This is the soft, replaceable element of a shaft coupling between a motor and an oil pump. It lies loose between two metal hubs, passes the torque and keeps the hubs apart. Measure from the shaft axis and the lower hub's face.

- The hub faces are 12.7 mm apart and 45 mm across.
- Each hub has three jaws 11.6 mm high. Meshed, they leave six parallel-sided radial slots, 7.2 mm wide and 60° apart.
- The jaws begin at radius 13.5 mm, with inner corners of 1.5 mm radius.
- Midway between its jaws, each hub face has a pad 0.3 mm high; the face is flat in line with the slots.
- Torque is 10.2 N m, in either direction.
- The shafts may be 0.38 mm offset and tilted by 1°.
- It works in oil mist at up to 80 °C, unlubricated, and goes in by hand.

We need 20,000 a year.

Oil and 80 °C point to nitrile rubber. At 20,000 a year a simple compression mould with nine cavities is enough.

Six straight legs fill the slots. At 6.9 mm thick they have 0.3 mm of play, so the spider pushes in by hand. Three legs work at a time, each carrying 10.2 / (3 x 0.0176) = 193 N. The core's radius of 13 mm leaves 0.5 mm to the jaws, more than the offset. At rest, fillets of 1 mm at the leg roots stand 0.3 mm or more off the jaw corners.

The body is 11.5 mm wide. Dots 0.6 mm high on alternate legs, on both faces, make up the 12.7 mm. They land on the flat parts of the hub faces, and when the shafts tilt, the 0.4 mm lost at the rim does not pinch the legs.

A recess 20 mm across and 8 mm deep leaves a 3.5 mm floor. Without it the core would be the thickest lump and slow the cure. Its wall has 1° of draft.

CAD program (CadQuery, mm):

```python
"""Spider. Closed face on z = 0, 0.6 above the lower hub's face; recess up, a dotted leg toward +x."""

import math

import cadquery as cq

GAP = 12.7
JAWS = 3
SPIDER_D = 44.5
SPIDER_WIDTH = 11.5
SPIDER_EDGE_RADIUS = 0.5
CORE_D = 26
LEG = 6.9
LEG_RADIUS = 1  # at tips and roots
RECESS_D = 20
RECESS_DEPTH = 8
RECESS_DRAFT = 1
RECESS_RADIUS = 1
DOT_D = 4
DOT_CIRCLE = 31
DOT_HEIGHT = (GAP - SPIDER_WIDTH) / 2  # the dots space the hubs


def spider_body():
    """Six straight legs round the core."""
    tip = SPIDER_D / 2
    corner = math.sqrt(tip**2 - (LEG / 2) ** 2)
    leg_pair = (
        cq.Workplane("XY")
        .moveTo(-corner, -LEG / 2)
        .lineTo(corner, -LEG / 2)
        .threePointArc((tip, 0), (corner, LEG / 2))
        .lineTo(-corner, LEG / 2)
        .threePointArc((-tip, 0), (-corner, -LEG / 2))
        .close()
        .extrude(SPIDER_WIDTH)
    )
    body = cq.Workplane("XY").circle(CORE_D / 2).extrude(SPIDER_WIDTH)
    for i in range(JAWS):
        body = body.union(leg_pair.rotate((0, 0, 0), (0, 0, 1), i * 360 / JAWS))
    return body.edges("|Z").fillet(LEG_RADIUS)


spider = spider_body().faces("|Z").edges().fillet(SPIDER_EDGE_RADIUS)

spider = (
    spider.copyWorkplane(cq.Workplane("XY", origin=(0, 0, SPIDER_WIDTH)))
    .circle(RECESS_D / 2)
    .cutBlind(-RECESS_DEPTH, taper=RECESS_DRAFT)
    .edges(cq.selectors.NearestToPointSelector((0, 0, SPIDER_WIDTH - RECESS_DEPTH)))
    .fillet(RECESS_RADIUS)
)

# Spacing dots on every other leg
dots = (
    cq.Workplane("XY", origin=(0, 0, -DOT_HEIGHT))
    .polarArray(DOT_CIRCLE / 2, 0, 360, JAWS)
    .circle(DOT_D / 2)
    .extrude(SPIDER_WIDTH + 2 * DOT_HEIGHT)
)
spider = spider.union(dots).faces("<Z or >Z").edges().fillet(SPIDER_EDGE_RADIUS)

result = spider
```
